Shopping goes into a cloth bag on a follower robot, and this frame holds the bag's mouth open in front of the neck. It swings up for stowing.

Datum: the pivot's axis on the robot's middle plane; x forward, z up, in mm.
- The mouth: an opening on each side of the middle, at least 400 from the outer edge of one to that of the other, reaching to x 310 at z -56. Room across: 480.
- Pivot lug on the neck: 15 wide, with a 1.6 friction washer on each side and a disc spring on the left. Its stop faces stand 11 from the pivot, one for use and one for 55 degrees up.
- Pivot screw, from the left: 10 mm shank; 13 mm land to 14.2 left of the middle; M14 x 1 beyond.
- The neck, about 27 thick, passes behind the lug and must stay clear through the swing.
- Load: 110 N down at x 318, possibly all on one side.
- Weather, hands; 1,000 a year.

Two open hoops on one forked root make a shape with long thin bars and jaws that need metal. Investment casting in A356 forms it in one piece without welds, and its wax tool costs less than a metal die for the same bars.

The bars are 8 mm square at the front. If one hoop takes all 110 N, its two bars share 12.7 N m at 115 mm behind the load: 6.3 N m each, or 74 MPa, against about 185 at yield once the foundry has aged the casting to T6; as cast it has only about half of that. Toward the root the moment grows, so the bars deepen to about 15 mm.

The right jaw lies against its washer; the left one stands off 1.9 mm further for the disc spring. Both are reamed in line, and the left is tapped M14 x 1. The hole ends blind on the right. A set screw from below locks the pivot screw. The jaws are ramped on top, which lets them pass the neck when folded. Powder coating protects the frame.

The model, in build123d:

```python
"""Hoop frame. Both jaws are reamed in line for the pivot screw, and the left one is tapped; a set screw from below locks it.
The origin here is on the floor under the wheels' axle, so the pivot's axis lies at x -343, z 274."""

import math
from build123d import *

hoop_pin = (-343, 274)
rib_draft = 0.6
keeper_d = 4
lug_t = 15
lug_nose = 11
hoop_half = [(-388, 27, 9), (-359, 32, 40), (-307, 9, 30), (-258, 52, 136), (-209, 137, 190), (-139, 210, 147), (-51, 224, 47), (-20, 151, 117), (-24, 51, 83), (-121, 9, 240), (-198, 4, 300), (-277, 7.5)]
hoop_top = [(-394, 288), (-368, 301, 30), (-337, 287, 100), (-264, 239, 170), (-178, 215, 410), (-87, 216, 600), (-5, 220)]
hoop_under = [(-5, 212), (-87, 208, 608), (-179, 207, 418), (-272, 226.5, 130), (-315, 259, 40), (-370, 254, 40), (-394, 264)]  # deeper at the roots, so that one hoop bears the whole bag
hoop_bar, hoop_level, hoop_jaw, hoop_root = 8, 218, 17, (-283, 30, 7.8, 6)  # root of a window: x, outer y, inner y, corner radius
washer_t, jaw_play, jaw_ramp, hoop_keeper_y = 1.6, 1.9, 21, -13.5  # the left jaw stands off for the disc spring, and both are ramped over the pivot to pass the neck
hoop_seat = lug_t / 2 + washer_t
pivot_d = 10
pivot_land = (13, 14.2)
pivot_thread = (14, 1)
pivot_floor = -18
UP, DOWN, LEFT, RIGHT, AHEAD, BACK = (Vector(v) for v in ((0, 0, 1), (0, 0, -1), (0, 1, 0), (0, -1, 0), (1, 0, 0), (-1, 0, 0)))
CUT = Mode.SUBTRACT
KEEP = Mode.INTERSECT


def tan(degrees):
    return math.tan(math.radians(degrees))


def xz(p, y=0.0):
    """A point of the side view, in space."""
    x, z = tuple(p)[:2]
    return Vector(x, y, z)


def outline(corners, grow=0.0):
    """A closed wire of lines and arcs through corners (a, b, radius), moved outward by grow."""
    points = [Vector(*tuple(c)[:2]) for c in corners]
    hand = math.copysign(1, sum(a.cross(b).Z for a, b in zip(points, points[1:] + points[:1])))
    stops = []
    for k, (p, c) in enumerate(zip(points, map(tuple, corners))):
        u, v = (p - points[k - 1]).normalized(), (points[(k + 1) % len(points)] - p).normalized()
        turn = math.atan2(u.cross(v).Z, u.dot(v))
        p = p + Vector(u.Y + v.Y, -u.X - v.X) * (hand * grow / (1 + u.dot(v)))
        r = c[2] + grow * hand * math.copysign(1, turn) if len(c) > 2 and c[2] else 0
        run = r * abs(math.tan(turn / 2))
        stops.append((p - u * run, p + (v - u).normalized() * r * (1 / math.cos(turn / 2) - 1), p + v * run) if r > 0 else (p,))
    edges = []
    for a, b in zip(stops, stops[1:] + stops[:1]):
        edges += [Edge.make_three_point_arc(*a)] if len(a) > 1 else []
        edges += [Edge.make_line(a[-1], b[0])] if (a[-1] - b[0]).length > 1e-6 else []
    return Wire(edges)


def both(half):
    return [*half, *((c[0], -c[1], *c[2:]) for c in half[::-1])]


def drafted(corners, z0, z1, level, angle, grow=0.0):
    """A prism from z0 to z1 that has the outline at level and narrows upward by angle."""
    return Solid.make_loft([outline(corners, grow + (level - z) * tan(angle)).moved(Location((0, 0, z))) for z in (z0, z1)], ruled=True)


def across(corners, grow=0.0, half=320.0):
    """A side view, drawn out to both sides."""
    return Solid.extrude(Plane.XZ.offset(-half) * Face(outline(corners, grow)), (0, -2 * half, 0))


def rod(d, at, along, length, taper=0.0):
    """A pin or hole of diameter d at its start, widening by taper degrees a side."""
    plane = Plane(Vector(at), z_dir=Vector(along))
    return Solid.make_cone(d / 2, d / 2 + length * tan(taper), length, plane) if taper else Solid.make_cylinder(d / 2, length, plane)


def hoop_plan():
    """The frame from above, with its two windows and the jaw round the neck."""
    x, (root, outer, inner, corner) = hoop_pin[0], hoop_root
    window = [(root, outer, hoop_bar + corner), *hoop_half[3:-1], (root, inner, hoop_bar + corner)]
    jaw = both([(-400, hoop_jaw), (x - 16, hoop_jaw, 4), (x - 11.5, hoop_seat, 3), (x + lug_nose + 0.03, hoop_seat, 1)])
    with BuildPart() as plan:
        add(drafted(both(hoop_half), 200, 305, hoop_level, rib_draft))
        for s in (-1, 1):
            add(drafted([(u, s * y, *r) for u, y, *r in window], 200, 305, hoop_level, -rib_draft, -hoop_bar), mode=CUT)
        with BuildSketch(Plane.XY.offset(245)):
            add(Face(outline([(u, y + jaw_play * (y == hoop_seat), *r) for u, y, *r in jaw])))
        extrude(amount=60, mode=CUT)
    return plan.part


def under_hoop():
    return across([*hoop_under, (-442, 284), (-442, 150), (60, 150), (60, 212)])


def hoop_casting():
    with BuildPart() as frame:
        add(hoop_plan())
        add(across([*hoop_top, (20, 220), (20, 190), (-410, 190), (-410, 288)]), mode=KEEP)
        add([under_hoop(), Location(xz(hoop_pin)) * across([(-25, jaw_ramp - 25), (0, jaw_ramp), (0, 40), (-25, 40)], half=hoop_jaw)], mode=CUT)
    return frame.part


with BuildPart() as frame:
    add(hoop_casting())
    add([rod(d, xz(hoop_pin, y), LEFT, 50) for d, y in ((pivot_d, pivot_floor), (pivot_land[0], 0), (pivot_thread[0], pivot_land[1]))], mode=CUT)
    add(rod(keeper_d, xz(hoop_pin, hoop_keeper_y), DOWN, 25), mode=CUT)

result = frame.part
```
